- Guides the rear of a breaker's tool, and is the seat against which the driver presses it: 15 kN plus the recoil of each blow.
- x runs forward from a hard ledge in the cylinder, which takes that thrust. The ledge is open inside 49 mm.
- Cylinder socket: 60 mm, x = 0 to 25. The two blocks are to be centred on each other here.
- Front head seat: 60 mm, x = 25 to 125.
- Piston rod: 44 mm across, reaches x = 66 when it overruns.
- Tool, pushed home: rear end at x = 54, a 36 mm head 25.5 mm long, then a 45 degree shoulder up to a 44.7 mm shank.
- The space between piston and tool must breathe into a ring groove in the head at x = 43 to 55.
- Grease arrives from outside at x = 110.
- Dusty work; renewed when worn. 800 a year.

Thrust, guiding and centring all meet here, so one hard sleeve takes them: 16MnCr5, turned, carburised and ground.

The rear 26 mm is 0.04 mm under 60 mm and slides into the cylinder. The rest is 0.04 mm over and presses into the front head. At 124.8 mm long, the bush stops on the cylinder's ledge and never on the bottom of the head.

Inside, a 49 mm bore clears the piston rod to x = 68, 2 mm beyond its reach. A 37 mm throat passes the tool's head, and a 45 degree cone from x = 80 takes its shoulder. 15 kN on about 494 mm² is 30 MPa. Ahead of that a 45 mm bore guides the shank with 0.3 mm of play.

Four 6 mm holes at x = 49 let the chamber breathe. Grooves inside and out at x = 110, joined by 4 mm holes, spread the grease whichever way the bush is turned.

The part in OpenSCAD (millimetres):

```openscad
// Upper bush. Its axis is z: the x of the text above is z here, from 0 at the end that bears on the cylinder's ledge.

$fn = 96;

BODY = 100;
BACK_L = 92;
CYL_L = 293;
CYL_U = BACK_L;
FRONT_U = BACK_L + CYL_L;
SEAT_D = 60;
FRONT_SPIGOT = 25;
FIT = 0.04;  // of ground slides and seats
END_PLAY = 0.2;  // at the unloaded end of a sleeve or bush
CUSHION_END = 190;
RELIEF_D = 49;
PISTON_L = 346;
LOWER_LAND = [158, 202];
PISTON_U = CYL_U + CUSHION_END - LOWER_LAND[1];  // at rest the gas holds it on the end of the cushion
OVERTRAVEL = 12;
TOOL_D = 45;
HEAD_D = 36;
HEAD_L = 25.5;
TOOL_TRAVEL = 25;
TOOL_U = PISTON_U + PISTON_L - OVERTRAVEL + TOOL_TRAVEL;  // it hangs on its retainer pin
UPPER_SEAT = 100;
THROAT_D = 37;
UPPER_BUSH_L = FRONT_SPIGOT + UPPER_SEAT - END_PLAY;  // pressed in proud, and pushed home by the cylinder's ledge
UPPER_BUSH_U = FRONT_U - FRONT_SPIGOT;
BUSH_PRESS = 0.04;
UPPER_GREASE = 110;
GREASE_W = 5;
GREASE_DEEP = 1.2;
GREASE_HOLE = 4;
AIR_X = 24;
AIR_HOLE = 6;
bore = TOOL_D / 2;

SHOULDER_AT = TOOL_U - TOOL_TRAVEL + HEAD_L + (THROAT_D - HEAD_D) / 2 - UPPER_BUSH_U;  // where the pushed tool seats
THROAT_L = 10;
SPIGOT_END = FRONT_SPIGOT + 1;  // it slides in the cylinder, and is tight in the front head
SPIGOT_R = (SEAT_D - FIT) / 2;
PRESS_R = (SEAT_D + BUSH_PRESS) / 2;
SPIGOT_LEAD = 0.5;
PRESS_LEAD = 1;
UPPER_BUSH_OUT = [
    [SPIGOT_R - SPIGOT_LEAD, 0],
    [SPIGOT_R, SPIGOT_LEAD],
    [SPIGOT_R, SPIGOT_END],
    [PRESS_R, SPIGOT_END],
    [PRESS_R, UPPER_BUSH_L - PRESS_LEAD],
    [PRESS_R - PRESS_LEAD, UPPER_BUSH_L]
];
UPPER_BUSH_REAR = [
    [RELIEF_D / 2, 0],
    [RELIEF_D / 2, SHOULDER_AT - THROAT_L - 2],
    [THROAT_D / 2, SHOULDER_AT - THROAT_L]
];
UPPER_BUSH_FRONT = [
    [THROAT_D / 2, SHOULDER_AT],
    [bore, SHOULDER_AT + bore - THROAT_D / 2],
    [bore, UPPER_BUSH_L - 2],
    [bore + 2, UPPER_BUSH_L]
];
GREASE_OUT_D = SEAT_D - 2 * GREASE_DEEP;
GREASE_IN_D = TOOL_D + 2 * GREASE_DEEP;

function reversed(points) = [for (i = [len(points) - 1 : -1 : 0]) points[i]];

// A hole right through a ring, square to its axis: along x, or turned from it about z.
module cross_hole(d, z, turn = 0) {
    translate([0, 0, z])
        rotate([0, 90, turn])
            cylinder(d = d, h = BODY, center = true);
}

module bush() {
    rotate_extrude()
        difference() {
            polygon(concat(UPPER_BUSH_OUT, reversed(concat(UPPER_BUSH_REAR, UPPER_BUSH_FRONT))));
            translate([0, UPPER_GREASE - GREASE_W / 2]) {
                // groove outside
                translate([GREASE_OUT_D / 2, 0])
                    square([SEAT_D / 2 + 1 - GREASE_OUT_D / 2, GREASE_W]);
                // groove inside
                square([GREASE_IN_D / 2, GREASE_W]);
            }
        }
}

difference() {
    bush();
    cross_hole(GREASE_HOLE, UPPER_GREASE);
    for (turn = [0, 90])
        cross_hole(AIR_HOLE, FRONT_SPIGOT + AIR_X, turn);
}
```
